Each motor has two cable sockets, and each needs a seal under its flange against coolant splash, IP65. That is 40,000 seals a year.

- Socket: flange 33.5 mm square. A round back 20 mm across passes down through the joint.
- Seat: a hollow box 35 mm square with 2.5 mm walls and a boss in each corner.
- Four M3 screws, 26 mm apart each way, go into blind threads in the bosses. Round each one stands a brass spacer, 4.5 mm outside and 1.5 mm high, that sets the gap and may carry earth. The seal has to hold the spacers while the socket is fitted.
- Up to 94 °C, with oil and coolant outside.

I die cut it from 2 mm nitrile sheet, which stands oil and coolant. The spacers stop the flange at 1.5 mm, a squeeze of 25 %, whatever the torque on the screws.

The flange overlaps the box's wall by only 16.75 − 15 = 1.75 mm along the sides, and that strip is the seal. The gasket is therefore 35.4 mm square, a little wider than flange and box, so a small shift in fitting does not uncover it.

The centre hole is 24 mm, 2 mm clear of the socket's back all round. It leaves about 4 mm of rubber between the hole and each screw.

The screw holes are 4.4 mm, so they grip the 4.5 mm spacers and the set is handled as one piece. The threads below are blind, so a leak past a screw leads nowhere.

CAD program (FreeCAD, mm):

```python
"""Socket gasket."""

import FreeCAD as App
import Part
from FreeCAD import Vector

BASE_R = 3.5
SOCKET_GASKET_W = 35.4
SOCKET_GASKET_T = 2
SOCKET_GASKET_BORE = 24
GASKET_HOLE = 4.4
SOCKET_PITCH = 26


def corners_of(x, y):
    return [(x / 2, y / 2), (-x / 2, y / 2), (-x / 2, -y / 2), (x / 2, -y / 2)]


SOCKET_SCREWS = corners_of(SOCKET_PITCH, SOCKET_PITCH)

gasket = Part.makeBox(
    SOCKET_GASKET_W,
    SOCKET_GASKET_W,
    SOCKET_GASKET_T,
    Vector(-SOCKET_GASKET_W / 2, -SOCKET_GASKET_W / 2, 0),
)
upright_edges = [e for e in gasket.Edges if e.BoundBox.ZLength > SOCKET_GASKET_T / 2]
gasket = gasket.makeFillet(BASE_R, upright_edges)

holes = [Part.makeCylinder(SOCKET_GASKET_BORE / 2, SOCKET_GASKET_T)]
for x, y in SOCKET_SCREWS:
    holes.append(Part.makeCylinder(GASKET_HOLE / 2, SOCKET_GASKET_T, Vector(x, y, 0)))

result = gasket.cut(holes)
Part.show(result)
```
